- Hides the vertical drive of a machine's head and keeps fingers out; seen from the front.
- Datum: x from the middle, y forward from the back plate's rear face, z from that plate's lower edge.
- Back plate: 77 wide, 11 thick, 314 high. M3 threads in both edges at y 5.5, z 57, 247 and 287.
- Inside: a motor reaching y 78.5 and z 314; moving parts to x -37 and y 78.5.
- Through the front pass the driver's carrier, 56 wide, up to z 51, and its rail up to z 73. Both travel 95 mm down from there, past the lower edge, and the driver's top then stands at z 54.
- The driver's back stands at y 93.
- Must come off upward, with the driver in place.
- The head accelerates at 12 m/s².
- 300 a year.

To lift off past the driver, the cover has to be a hood open at the bottom and back. Its front stands at y 81, 1 mm clear of the motor inside and 12 mm clear of the driver outside.

I take 1.5 mm DC01 sheet, laser cut, with the top and both sides bent from one blank and then powder coated white. No weld is needed, as the sides run up beside the top and leave only a 2 mm slot along each side and a 3.5 mm opening at each front corner, too narrow for a finger.

The sides lie on the back plate's edges, which makes the cover 80 mm wide. Three 3.4 mm holes in each side meet the plate's threads, so all screws are reached from outside.

The front has a notch 60 mm wide, open below and ending at z 80. That leaves 2 mm beside the driver's carrier and 7 mm above the rail at the top of its travel.

By itself, the cover does not keep fingers out. With the head down, 26 mm of the notch stands open above the driver, and a finger in it can be crushed when the moving parts rise past the notch's upper edge. The notch cannot end below the rail, so I ask the designer of the moving parts for a shield behind the front: 2 mm S235 sheet, 60 mm wide, at y 74 to 76, reaching from z 113 up to z 180 at the top of their travel. Below that a tongue 26 mm wide runs down to z 95, between the parts that stand out further, and two M3x8 button screws with thread lock, 9.5 mm either side of the middle at z 102, hold it to the moving plate behind, which needs two threads for them. At the bottom the shield still reaches z 85, 5 mm above the notch, and at the top it stays 16 mm below the motor's plate, which starts at z 196. The cover's front leaves 3.5 mm before it.

The shield needs its 2 mm. A finger that presses with 50 N at the notch's upper edge, 63 mm above the top of the moving plate, loads the tongue with 50 × 63 / (26 × 2² / 6) = 182 MPa, and S235 bears 235. In 1 mm sheet it would be four times as much, and the shield would stay bent.

The shield does not help at the open bottom. A finger put up into it can be crushed where an ear of the moving parts comes down on its buffer at z 33, 34 mm above the cover's lower edge. The cover cannot close the bottom, as the moving parts pass through it, so the machine must also have a light curtain, and I ask its designer for one set far enough away that the head stands still before a hand reaches it.

The model of the cover, in CadQuery:

```python
"""Z cover. Slides down behind the driver; the notch passes the driver's carrier and its rail.
Here y runs to the rear, and the back plate's rear face lies at y = 10."""

import cadquery as cq

SIDES = (-1, 1)
CLEAR = {3: 3.4, 4: 4.5, 5: 5.5, 6: 6.6, 8: 9}
SHEET, BEND_R = 1.5, 1.5
Z_PLATE_HALF = 38.5
Z_PLATE_Y = (-1, 10)
Z_COVER_Y, Z_COVER_Z, Z_NOTCH, Z_COVER_SCREWS_Z = -71, (-1, 317), (60, 80), (57, 247, 287)


def span(size, middle=0):
    return middle - size / 2, middle + size / 2


def slab(xs, ys, zs):
    """A block between two x, two y and two z."""
    size = [abs(b - a) for a, b in (xs, ys, zs)]
    return cq.Workplane("XY", origin=(min(xs), min(ys), min(zs))).box(*size, centered=False)


half, (low, top), start = Z_PLATE_HALF + SHEET, Z_COVER_Z, SHEET + BEND_R
rear = Z_PLATE_Y[1]
front_inside = Z_COVER_Y + SHEET

# front and side walls, bent from one sheet
walls_z = (low, top - start)
cover = (
    slab((-half, half), (Z_COVER_Y, rear), walls_z)
    .edges("|Z and <Y").fillet(BEND_R + SHEET)
    .cut(
        slab((-Z_PLATE_HALF, Z_PLATE_HALF), (front_inside, rear), walls_z)
        .edges("|Z and <Y").fillet(BEND_R)
    )
)

# top, bent down at the front
top_x = span(2 * (half - start) - 1)
lid = (
    slab(top_x, (Z_COVER_Y, rear), (top - 10, top))
    .edges("|X and <Y and >Z").fillet(BEND_R + SHEET)
    .cut(
        slab(top_x, (front_inside, rear), (top - 10, top - SHEET))
        .edges("|X and <Y and >Z").fillet(BEND_R)
    )
)
cover = cover.union(lid)

for s in SIDES:
    cover = cover.union(
        slab((s * half, s * Z_PLATE_HALF), (Z_COVER_Y + start + 0.5, rear), (top - start, top))
    )

# screw holes through both sides
screws = (
    cq.Workplane("YZ", origin=(-half, 0, 0))
    .pushPoints([(sum(Z_PLATE_Y) / 2, z) for z in Z_COVER_SCREWS_Z])
    .circle(CLEAR[3] / 2)
    .extrude(2 * half)
)
cover = cover.cut(screws)

# notch
w, h = Z_NOTCH[0] / 2, Z_NOTCH[1]
notch = slab((-w, w), (Z_COVER_Y, front_inside), (low, h)).edges("|Y and >Z").fillet(3)

result = cover.cut(notch)
```
